Left half of a target drone's body, with its half of the fin and the stub that meets the wing. Datum: spinner tip and thrust line; x left, y aft, z up.

- Right half: meets at x 0.
- Wing: joint at x 220; 13% aerofoil, y 897 to 1383, chord plane z 162.
- Firewall front y 702; frames at y 940, 1252, 1450, 1800, 2060, 2300.
- Hatches, length × full width: top 320 × 190 at y 1270; belly 146 × 210 at y 855 and 280 × 288 at y 1098; parachute y 1517 to 1794, 134 wide.
- Landing-gear spring: free space y 1257 to 1411, below z −122.
- Tailplane tubes, 16 and 10 mm: y 2420 and 2494, z 16.
- Rudder hinge: through y 2580, z 240, leaning 29° aft.
- Rudder servo cover, 76 × 86 mm, in this side of the fin.
- Engine cowl: laps over the front, eight M4 screws a side, y 726 to 849.
- Cooling outlet in the side: y 711 to 897, z −42 to 69.
- Parachute bridle: 14 mm lug bar at y 775, z 87; M8 eye bolt on top of the wing stub at x 150, y 1193.
- Push button, 12 mm: y 926, z 14.
- Servo openings, length × height or width: elevator 30 × 64 in the side near y 2372, z −55; parachute latch 62 × 24 in the belly at y 1492.
- Tail lift: 200 N at y 2434. Frames carry wing and gear loads.
- Sun, rain, petrol splashes. 60 a year.

The frames carry the concentrated loads, so this half needs to be a light, smooth skin that also stiffens the tail. At 60 a year one forming tool pays and an injection mould does not: I vacuum-form it from 3.5 mm ABS sheet, then rout and drill it. At y 1000 some 720 mm of skin is drawn from 430 mm of sheet, which leaves a wall of about 2 mm. The shallow fin stretches far less: at y 2400 some 420 mm of skin comes from 390 mm of sheet, and the wall stays just over 3 mm, where 2 mm is drawn. The frames, fin post and fittings inside the tail must therefore be cut to the formed skin, over 1 mm smaller a side, and the aircraft balanced with the heavier tail.

Splitting at the centre plane lets fin, body and wing stub come off one tool in one pull. Spine and belly have 1.5° of draft for that. Where the stub meets the body, a 9.5 mm outside radius keeps the sheet from tearing thin in a sharp crease.

At y 2000 the tail lift gives 200 N × 0.434 m = 87 N m. Even a plain 160 mm tube with a 2 mm wall has about 39,000 mm³ there, so the stress is about 2 MPa.

Openings and edges are routed after forming, and small holes drilled. The centre edge stops 0.08 mm short of the plane to leave room for glue. ABS does not resist petrol, so it is painted.

CAD program (CadQuery, mm):

```python
"""Left fuselage."""

import math

import cadquery as cq


class Panel:
    def __init__(self, x, lead, trail, z, thick, camber, flap):  # root and tip x, leading and trailing y, chord plane, aerofoil, surface chord
        self.x, self.lead, self.trail, self.z = x, lead, trail, z
        self.thick, self.camber, self.flap = thick, camber, flap


class Surface:
    def __init__(self, place, chord, half, horn, side):
        self.place, self.chord, self.half, self.horn, self.side = place, chord, half, horn, side


GLUE, BUTT = 0.1, 0.08  # bond line; what each skin gives to the bond line of a butt seam
SEAM = 0.4  # round a hatch or cover
HULL = [  # y, half width, belly, spine, widest line, fullness above and below it
    (192, 44, -44, 44, 0, 2.0, 2.0),
    (196, 84, -60, 80, 0, 2.3, 2.0),
    (212, 134, -80, 116, 0, 2.8, 2.1),
    (246, 184, -101, 149, 0, 3.1, 2.2),
    (310, 212, -126, 173, 0, 3.3, 2.4),
    (410, 218, -141, 185, 0, 3.3, 2.6),
    (600, 212, -165, 191, 0, 3.2, 2.9),
    (800, 212, -188, 205, 0, 3.2, 3.0),
    (1000, 207, -205, 226, 20, 3.5, 3.0),
    (1200, 194, -201, 218, 40, 3.7, 3.1),
    (1400, 174, -175, 188, 40, 3.3, 3.0),
    (1700, 126, -140, 128, 10, 2.6, 2.6),
    (2000, 82, -134, 84, -10, 2.3, 2.3),
    (2250, 50, -143, 62, -20, 2.3, 2.3),
    (2450, 24, -156, 55, -25, 2.4, 2.4),
    (2560, 9, -162, 55, -25, 2.4, 2.4),
    (2700, 7, -166, 55, -25, 2.4, 2.4),
]
BODY_SPAN = (680, 2680, 70)
MID_SPAN = (700, 1830, 30)
SHELL = 2
DRAFT = 1.5  # of both halves, from the centre seam
COWL_SCREWS = [(849, 70, None), (817, 128, None), (777, None, 160), (730, None, 112), (728, None, 84), (726, None, -54), (732, None, -98), (752, None, -146)]  # y, x or z
RECESS = [(711, -42), (742, -38), (897, -19), (885, 47), (742, 68), (711, 69)]  # y, z of the cooling outlet in each side
SWITCH = (926, 14)
BLANKS = [(880, 156), (1362, 116), (1436, 114)]  # y, x of the plugged jig holes
FRONT_LUG, WING_LUG = (775, 87), (150, 0.78)  # y, z; x, place on the aerofoil
TOP_HATCH = (1270, 320, 190, 20)  # to the avionics and the wing bolts: middle y, length, width, corner
BELLY_HATCH = (855, 146, 210, 20)
TANK_HATCH = (1098, 280, 288, 20)
GEAR_NOTCH = (1257, 1411, -122)  # from y, to y, up to z: the bow springs up into it on landing
CHUTE_HATCH = (1517, 1780, 1794, 134)  # from y, hinge y, end of the sill, width
FIN_EDGE = [(1800, 110), (1900, 96), (2000, 87), (2090, 88), (2170, 103), (2240, 127), (2315, 168), (2380, 222), (2430, 272), (2462, 315), (2500, 368), (2700, 600)]
FIN_HALF, FIN_NOSE, FIN_TAPER = 17, 60, 130
FIN_TOP = 318
RAKE, RUDDER_HINGE = 29, (2580, 240)
RUDDER_Z = (52, 366)
STERN = [(2572, 49), (2546, -52), (2500, -124), (2462, -172)]
WING = Panel((220, 2000), (897, 974), (1383, 1328), 162, 0.13, 0.02, 70)
TAIL = Panel((42, 596), (2336, 2391), (2582, 2582), 16, 0.12, 0, 55)
SKIN = 1.0
ROOT_FILLETS, ROOT_TAIL = (9.5, 12), 3.4  # outside and inside; the root's trailing edge is so much thicker on each side
ROOT_FLARE = [(100, 14), (125, 9.5), (150, 5.8), (185, 2.3), (225, 0)]  # x, swell of the wing root on the fuselage
TAIL_TUBE, TIE_TUBE = (2420, 16, 1), (2494, 10, 2.5)  # y, diameter, wall
ELEVATOR_X = 44
RUDDER_CHORD = 80
RUDDER_HALF = 9
HINGE_GAP = 1.2
BEVEL = 22
FIREWALL_Y = 702
LUG_BAR = 14
SERVO_MIDDLE = -10
ARM = 30
ARM_TOP = 17.5
ROD_INSET = 12
HORN_EYE = (-7, 21)
RODS = {"elevator": 130, "rudder": 40}
SERVO_TRAY = (76, 86)
ELEVATOR_SERVO, SERVO_MOUNT = (30, -45), (30, 64)  # x of its seat, z; the opening for it
LATCH_Y = 1502


def sin(angle):
    return math.sin(math.radians(angle))


def cos(angle):
    return math.cos(math.radians(angle))


def tan(angle):
    return math.tan(math.radians(angle))


def ease(t):
    t = min(max(t, 0), 1)
    return t * t * (3 - 2 * t)


def last_up_to(values, limit):
    """The index of the last of these rising values that is not above the limit."""
    return sum(value <= limit for value in values) - 1


def running_total(steps):
    totals = [0]
    for step in steps:
        totals.append(totals[-1] + step)
    return totals


def between(table, y):
    """The row of a table at y, on curves that pass through its rows and never overshoot them."""
    k = min(max(last_up_to([row[0] for row in table], y), 0), len(table) - 2)
    rate = lambda i: [(b - a) / (table[i + 1][0] - table[i][0]) for a, b in zip(table[i], table[i + 1])]
    slope = lambda i: rate(min(i, len(table) - 2)) if i in (0, len(table) - 1) else [2 * p * q / (p + q) if p * q > 0 else 0 for p, q in zip(rate(i - 1), rate(i))]
    h = table[k + 1][0] - table[k][0]
    t = (y - table[k][0]) / h
    return [(1 + 2 * t) * (1 - t) ** 2 * a + t * (1 - t) ** 2 * h * p + t * t * (3 - 2 * t) * b + t * t * (t - 1) * h * q for a, b, p, q in zip(table[k], table[k + 1], slope(k), slope(k + 1))][1:]


def hinge_y(z):
    return RUDDER_HINGE[0] + (z - RUDDER_HINGE[1]) * tan(RAKE)


def section_at(y, steps=400):
    """The left half of the fuselage at y, from belly to spine, as points x + z i. Toward the tail the body flows into the fin."""
    half, belly, spine, mid, above, below = between(HULL, y)
    edge = lambda at: between(FIN_EDGE, max(at, FIN_EDGE[0][0]))[0]
    fin, hollow = ease((y - FIN_EDGE[0][0]) / 250), ease((y - FIN_EDGE[0][0]) / 600)
    top = spine + fin * (edge(y) - spine)
    lean = 1 / math.hypot(1, edge(y + 1) - edge(y))
    shoulder = spine + 80 * math.tanh((top - spine) / 80)
    nose = lambda depth: math.sqrt(1 - (1 - min(max(depth / FIN_NOSE, 0), 1)) ** 2)
    points = []
    for k in range(steps + 1):
        z = belly + (top - belly) * ease((1 - math.cos(k * math.pi / steps)) / 2)
        blade = fin * nose((top - z) * lean) * nose((z - belly) / 2) * (FIN_HALF - 10 * ease((y - hinge_y(z) + FIN_TAPER) / (FIN_TAPER + 55)))
        if z > mid:
            swell = max(1 - ((z - mid) / (shoulder - mid)) ** above, 0) ** (1 / above + 2.2 * hollow)
        else:
            swell = max(1 - ((mid - z) / (mid - belly)) ** below, 0) ** (1 / below)
        x = blade + (half - blade) * swell if 0 < k < steps else 0
        points.append(complex(x, z - tan(DRAFT) * x * (2 * z - top - belly) / (top - belly)))
    return points


def outline(y, count=28):
    """A few points of that section, closer together where it curves."""
    fine = section_at(y)
    steps = [b - a for a, b in zip(fine, fine[1:])]
    last = len(steps) - 1
    bends = [steps[min(k + 1, last)] / steps[max(k - 1, 0)] for k in range(last + 1)]
    turns = [abs(math.atan2(bend.imag, bend.real)) / 2 for bend in bends]
    run = running_total(abs(step) * (0.003 + turn / abs(step)) ** 0.4 for step, turn in zip(steps, turns))
    spots = [(last_up_to(run, s := run[-1] * k / count), s) for k in range(1, count)]
    picked = [(0, 0), *((k, (s - run[k]) / (run[k + 1] - run[k])) for k, s in spots), (last, 1)]
    return [cq.Vector((p := fine[k] + steps[k] * t).real, y, p.imag) for k, t in picked]


def normals(y):
    row = outline(y)
    wide = [cq.Vector(-row[1].x, y, row[1].z), *row, cq.Vector(-row[-2].x, y, row[-2].z)]
    return [(b - a).cross(after - before).normalized() for a, b, before, after in zip(outline(y - 1), outline(y + 1), wide, wide[2:])]


def skin_row(y, out):
    """The section moved outward, square to the skin."""
    return [p + n * out for p, n in zip(outline(y), normals(y))]


def flat_row(y, out):
    """The same in the plane of the section."""
    return [p + cq.Vector(n.x, 0, n.z) * (out / max(n.x**2 + n.z**2, 0.1)) for p, n in zip(outline(y), normals(y))]


def hull_point(y, x=None, z=None):
    """The point of the left side at that z, or of the top at that x."""
    fine = section_at(y)[::-1]
    miss = (lambda p: p.real - x) if z is None else (lambda p: z - p.imag)
    a, b = next((a, b) for a, b in zip(fine, fine[1:]) if miss(b) > 0)
    p = a + (b - a) * (miss(a) / (miss(a) - miss(b)))
    return cq.Vector(p.real, y, p.imag)


def facing(origin, z_dir, x_dir):
    return cq.Location(cq.Plane(cq.Vector(origin), cq.Vector(x_dir), cq.Vector(z_dir)))


def on_hull(y, x=None, z=None):
    """A place on the left skin: z points out of it, x aft."""
    aft = hull_point(y + 2, x, z) - hull_point(y - 2, x, z)
    a, b = (hull_point(y, z=z + d) if x is None else hull_point(y, x - d) for d in (-2, 2))
    return facing(hull_point(y, x, z), aft.cross(b - a).normalized(), aft)


def stations(first, last, count):
    """Where the sections of a loft lie: at even steps along the outline, or it would bulge."""
    ys = [first + (last - first) * (k / 600) ** 2 for k in range(601)]
    size = [(y, between(HULL, y)[0] * 1.5, between(FIN_EDGE, max(y, 2000))[0] * 1.2) for y in ys]
    run = running_total(math.dist(a, b) for a, b in zip(size, size[1:]))
    spots = [(min(last_up_to(run, s := run[-1] * k / count), 599), s) for k in range(count + 1)]
    return [round(ys[k] + (ys[k + 1] - ys[k]) * (s - run[k]) / (run[k + 1] - run[k]), 2) for k, s in spots]


def arch(points, side=1):
    ways = [cq.Vector(way * side, 0, tan(DRAFT)).normalized() * (b - a).Length for way, (a, b) in ((1, points[:2]), (-1, points[-2:]))]
    return cq.Edge.makeSpline([cq.Vector(p.x * side, p.y, p.z) for p in points], tangents=ways, parameters=list(range(len(points))), scale=False)


def hull_rows(span, out):
    ys = stations(*span)
    return [flat_row(y, out) if y in (ys[0], ys[-1]) else skin_row(y, out) for y in ys]


def hull(span, out):
    """The whole body inside a surface that lies so far outside the fuselage's."""
    return cq.Solid.makeLoft([cq.Wire.assembleEdges([arch(row), arch(row, -1)]) for row in hull_rows(span, out)])


def half_shell(span, outer, inner):
    """The left wall between two such surfaces."""
    return cq.Solid.makeLoft([cq.Wire.assembleEdges([arch(a), cq.Edge.makeLine(a[-1], b[-1]), arch(b), cq.Edge.makeLine(b[0], a[0])]) for a, b in zip(hull_rows(span, outer), hull_rows(span, inner))])


def chord_at(panel, x):
    """Leading and trailing y."""
    t = (x - panel.x[0]) / (panel.x[1] - panel.x[0])
    return [a + (b - a) * t for a, b in (panel.lead, panel.trail)]


def foil(panel, x, t, out=0.0):
    """A point of the four-digit NACA aerofoil at x, above the chord plane: t runs from -1 (trailing edge, below) by 0 (nose) to 1."""
    lead, trail = chord_at(panel, x)

    def point(t):
        u, side = t * t, math.copysign(1, t)
        half = 5 * panel.thick * (0.2969 * abs(t) - 0.126 * u - 0.3516 * u**2 + 0.2843 * u**3 - 0.1036 * u**4)
        return cq.Vector(x, lead + (trail - lead) * u, (trail - lead) * (4 * panel.camber * u * (1 - u) + side * half) + side * SKIN * u)

    return point(t) + cq.Vector(1, 0, 0).cross(point(t + 0.0001) - point(t - 0.0001)).normalized() * out


def depth_at(panel, x, y, out=-SKIN - GLUE):
    """The lowest and highest z inside the skins."""
    lead, trail = chord_at(panel, x)
    t = math.sqrt((y - lead) / (trail - lead))
    return foil(panel, x, -t).z - out, foil(panel, x, t).z + out


def mean_z(panel, x, y):
    return sum(depth_at(panel, x, y)) / 2


def curve(points):
    return cq.Edge.makeSpline(points, parameters=list(range(len(points))))


def root_point(x, t, out):
    """The wing root swells into the fuselage, and ends in a round trailing edge."""
    flare = between(ROOT_FLARE, x)[0] * (1 - 0.6 * t * t)
    return foil(WING, WING.x[0], t, flare + out) + cq.Vector(x - WING.x[0], 0, WING.z + ROOT_TAIL * t**15)


def wing_root(out):
    wires = []
    for x, _ in ROOT_FLARE:
        row = [root_point(x, k / 24 * 0.99, out) for k in range(-24, 25)]
        tip = (row[0] + row[-1]) * 0.5 + cq.Vector(0, (row[0] - row[-1]).Length * 0.42, 0)
        wires.append(cq.Wire.assembleEdges([curve(row), cq.Edge.makeThreePointArc(row[-1], tip, row[0])]))
    return cq.Solid.makeLoft(wires)


def along(start, end, x_dir):
    """For a bar that runs from start to end along its z."""
    z_dir = (end - start).normalized()
    return facing(start, z_dir, cq.Vector(x_dir) - z_dir * z_dir.dot(cq.Vector(x_dir)))


def point_in(place, x, y, z):
    """Where a point given in the axes of a place lies."""
    return cq.Vector(*(place * cq.Location(cq.Vector(x, y, z))).toTuple()[0])


AFT = (0, 1, 0)
LEFT = (1, 0, 0)


def hinge_point(panel, x):
    y = chord_at(panel, x)[1] - panel.flap
    return cq.Vector(x, y, panel.z + mean_z(panel, x, y + 2 * HINGE_GAP))


def hinge_line(panel, x):
    root, tip = (hinge_point(panel, end) for end in panel.x)
    start = root + (tip - root) * ((x - root.x) / (tip.x - root.x))
    return along(start, tip, (0, panel.flap, panel.z - start.z))


def hinge_half(panel):
    low, high = depth_at(panel, panel.x[1], hinge_point(panel, panel.x[1]).y, 0)
    return round((high - low) / 2, 1)


RUDDER_FOOT, RUDDER_HEAD = (cq.Vector(0, hinge_y(z), z) for z in RUDDER_Z)
ELEVATOR = Surface(hinge_line(TAIL, ELEVATOR_X), TAIL.flap, hinge_half(TAIL), 15.5, -1)
RUDDER = Surface(along(RUDDER_FOOT, RUDDER_HEAD, AFT), RUDDER_CHORD, RUDDER_HALF, 53, 1)


def surface_section(surface):
    """Half of the wedge: the land on its nose, the end of the bevel, the trailing edge."""
    shoulder = HINGE_GAP + (surface.half - 3) * tan(BEVEL)
    return [(HINGE_GAP, 2.4), (round(shoulder, 1), round(surface.half - 0.4, 1)), (surface.chord, 1)]


def horn_seat(surface):
    """On the surface's face, in its own axes."""
    (x0, y0), (x1, y1) = surface_section(surface)[1:]
    return facing((x0 + 1, surface.side * (y0 + (y1 - y0) / (x1 - x0)), surface.horn), (y0 - y1, surface.side * (x1 - x0), 0), (x1 - x0, surface.side * (y1 - y0), 0))


def horn_eye(surface):
    return point_in(horn_seat(surface), HORN_EYE[0], 0, HORN_EYE[1])


def link_length(kind):
    return RODS[kind] + 2 * ROD_INSET


def ahead_of(eye, kind, rise):
    """The coordinate, ahead of the horn's eye, of an arm's ball that stands so much higher."""
    return eye - math.sqrt(link_length(kind) ** 2 - rise**2)


def flat_servo(surface, kind):
    """A servo that lies flat ahead of its surface, its shaft along the hinge."""
    eye = horn_eye(surface)
    return surface.place * cq.Location(cq.Vector(ahead_of(eye.x, kind, surface.side * ARM - eye.y), 0, surface.horn + 2 - ARM_TOP))


RUDDER_SERVO = flat_servo(RUDDER, "rudder")
ELEVATOR_EYE = point_in(ELEVATOR.place, *horn_eye(ELEVATOR).toTuple())
ELEVATOR_SERVO_Y = ahead_of(ELEVATOR_EYE.y, "elevator", ELEVATOR_SERVO[1] + ARM - ELEVATOR_EYE.z)
TRAY_MIDDLE = (SERVO_MIDDLE, -1.5)  # x, z in the servo's axes


def wing_lug():
    x, t = WING_LUG
    aft, outward = root_point(x, t + 0.01, 0) - root_point(x, t - 0.01, 0), root_point(x + 2, t, 0) - root_point(x - 2, t, 0)
    return facing(root_point(x, t, GLUE), outward.cross(aft), aft)


COWL_SCREW_PLACES = [on_hull(*at) for at in COWL_SCREWS]
BLANK_PLACES = [on_hull(*at) for at in BLANKS]
LUG_BAR_HALF = round(hull_point(FRONT_LUG[0], z=FRONT_LUG[1]).x) + 2
FRONT_LUG_PLACE, WING_LUG_PLACE = facing((LUG_BAR_HALF, *FRONT_LUG), LEFT, (0, cos(25), sin(25))), wing_lug()
SWITCH_PLACE = on_hull(SWITCH[0], z=SWITCH[1])


def prism(sketch, plane, start, end):
    return cq.Workplane(plane).workplane(offset=start).placeSketch(sketch).extrude(end - start)


def pad(x, y, width, height, corner, angle=0):
    return cq.Sketch().push([(x, y)]).rect(width, height, angle).reset().vertices().fillet(corner).reset()


def hatch_prism(hatch, start, end):
    """Through the spine or the belly, between two distances from the thrust line."""
    y, length, width, corner = hatch
    return prism(pad(0, y, width, length, corner), "XY", *((start, end) if hatch == TOP_HATCH else (-end, -start)))


def chute_opening():
    front, _, rear, width = CHUTE_HATCH
    return pad(0, (front + rear) / 2, width, rear - front, 10)


def latch_notch():
    """The latch servo comes out through it."""
    return pad(0, LATCH_Y + SERVO_MIDDLE, 24, 62, 5)


def recess_prism():
    return (
        cq.Workplane("YZ")
        .polyline(RECESS)
        .close()
        .extrude(WING.x[0] + 10)
        .edges("|X")
        .edges(">>Y or >>Y[-2]")
        .fillet(20)
        .edges("|X")
        .edges("<Y")
        .fillet(4.5)
    )


def elevator_servo_opening():
    return pad(ELEVATOR_SERVO_Y, ELEVATOR_SERVO[1] + SERVO_MIDDLE, *SERVO_MOUNT, 4.5)


def rudder_tray_opening():
    middle = point_in(RUDDER_SERVO, TRAY_MIDDLE[0], 0, TRAY_MIDDLE[1])
    return pad(middle.y, middle.z, SERVO_TRAY[0] + 2 * SEAM, SERVO_TRAY[1] + 2 * SEAM, 5 + SEAM, -RAKE)


def tail_edge():
    """y, z of the fuselage's rear edge, from the fin's top down."""
    post = lambda z: (hinge_y(z) - HINGE_GAP / cos(RAKE), z)
    return [post(FIN_TOP), post(STERN[0][1]), *STERN]


def side_view():
    """All that the half may fill, seen from the side."""
    front, rear, top = GEAR_NOTCH
    notch = cq.Sketch().push([((front + rear) / 2, top - 100)]).rect(rear - front, 200).reset()
    return (
        cq.Workplane("YZ")
        .workplane(offset=BUTT)
        .polyline([(FIREWALL_Y, -250), (STERN[-1][0], -250), *tail_edge()[::-1], (FIREWALL_Y, FIN_TOP)])
        .close()
        .extrude(WING.x[0] - BUTT - GLUE)
        .edges("|X")
        .edges(cq.selectors.NearestToPointSelector((WING.x[0] / 2, *tail_edge()[1])))
        .fillet(2.6)
        .cut(prism(notch, "YZ", 0, WING.x[0] + 10))
        .cut(recess_prism())
        .cut(prism(elevator_servo_opening(), "YZ", 0, WING.x[0] + 10))
    )


def fuselage_holes():
    """Place and diameter of the drilled holes that both halves have."""
    tubes = [(facing((25, y, TAIL.z), LEFT, AFT), d + 0.5) for y, d, _ in (TAIL_TUBE, TIE_TUBE)]
    return [*((at, 4.5) for at in COWL_SCREW_PLACES), *((at, 7) for at in BLANK_PLACES), (FRONT_LUG_PLACE, LUG_BAR + 0.5), (WING_LUG_PLACE, 8.5), (SWITCH_PLACE, 12.2), *tubes]


def root_creases(body):
    """The edges where the wing root meets the side of the body: outside and inside by turns."""
    on_side = lambda box: ROOT_FLARE[0][0] < box.xmin and box.xmax < WING.x[0] - 10
    return sorted((edge for edge in body.edges().vals() if on_side(edge.BoundingBox())), key=lambda edge: -edge.Length())


def fuselage_half():
    half = (
        cq.Workplane(obj=half_shell(BODY_SPAN, 0, -SHELL))
        .union(cq.Workplane(obj=wing_root(0)).cut(cq.Workplane(obj=hull(MID_SPAN, -SHELL / 2))))
        .cut(cq.Workplane(obj=wing_root(-SHELL)))
    )
    creases = root_creases(half)
    half = half.newObject(creases[::2]).fillet(ROOT_FILLETS[0])
    half = half.newObject(creases[1::2]).fillet(ROOT_FILLETS[1])
    half = (
        half.intersect(side_view())
        .cut(hatch_prism(TOP_HATCH, 150, 250))
        .cut(hatch_prism(BELLY_HATCH, 150, 250))
        .cut(hatch_prism(TANK_HATCH, 140, 250))
        .cut(prism(chute_opening(), "XY", -200, -90))
        .cut(prism(latch_notch(), "XY", -200, -90))
    )
    for at, d in fuselage_holes():
        half = half.cut(cq.Workplane(obj=cq.Solid.makeCylinder(d / 2, 32, cq.Vector(0, 0, -20)).moved(at)))
    return half


result = fuselage_half().cut(prism(rudder_tray_opening(), "YZ", 2, 40))
```
